A sliding sleeve on a robot coupling needs an end stop, and its spring needs a seat. One part does both. Zero is the end nearest the arm.

The wrist's 50 mm flange stands inside the part, with its face at 4 mm. On that face sits the coupling's core, 62.5 mm across, with M2 threads, 4 mm deep, at radius 29 on the two axes; your part is held by these and must be centred on the core. A flat wave spring, 63 mm inside and 67 mm outside, rests at 6.5 mm and pushes with up to 53 N.

The sleeve's skirt has a 68.3 mm bore and slides over the part. Its end stands at 6 mm when locked, and must stop at 1 mm when pulled back. In that gap a removable spring clip grips round the part. Hands pull the sleeve many times a day. Make 300 a year.

The loads are small and everything is round, so this is a ring turned from 6061 tube and anodised.

Its outside is 68 mm, which guides the skirt with 0.15 mm all round and gives the clip a smooth drum. A 72 mm flange, 1 mm thick, stops the sleeve at the required height.

The bore is 50.1 mm, to pass over the wrist's flange. From 4 mm up it opens to a 62.6 mm cup, 2.5 mm deep, which centres the ring on the core. The rim round that cup is the spring's seat, at 6.5 mm. It is 2.4 mm wide inside its chamfer and carries the spring's wire over its full width.

Four M2 × 5 screws hold the ring. Their heads are sunk 2.2 mm, just below the arm's side, which leaves 1.8 mm under each head and 3.2 mm of thread in the core.

CAD program (CadQuery, mm):

```python
"""Top ring."""

import cadquery as cq

LEAD_IN = 0.5
M2 = (2, 0.4, 1.6, 2.4)
PLATE_D, RING_D, RING_T, RING_SEAT, RING_FLANGE = 72, 68, 4, 6.5, 1
WRIST_D = 50
RING_SCREW_R, RING_SINK_D, RING_SINK_DEPTH = 29, 4.4, 2.2
RETAINER_D = 62.5
SLIDE_PLAY = 0.1

bore, r, cup = (WRIST_D + SLIDE_PLAY) / 2, RING_D / 2, (RETAINER_D + SLIDE_PLAY) / 2
ring = (
    cq.Workplane("XZ")
    .polyline([(bore + LEAD_IN, 0), (PLATE_D / 2, 0), (PLATE_D / 2, RING_FLANGE), (r, RING_FLANGE), (r, RING_SEAT - 0.3), (r - 0.3, RING_SEAT),
               (cup, RING_SEAT), (cup, RING_T), (bore, RING_T), (bore, LEAD_IN)])
    .close()
    .revolve(360, (0, 0, 0), (0, 1, 0))
    .faces("<Z")
    .workplane(origin=(0, 0, 0))
    .polarArray(RING_SCREW_R, 0, 360, 4)
    .cboreHole(M2[3], RING_SINK_D, RING_SINK_DEPTH)
)

result = ring
```
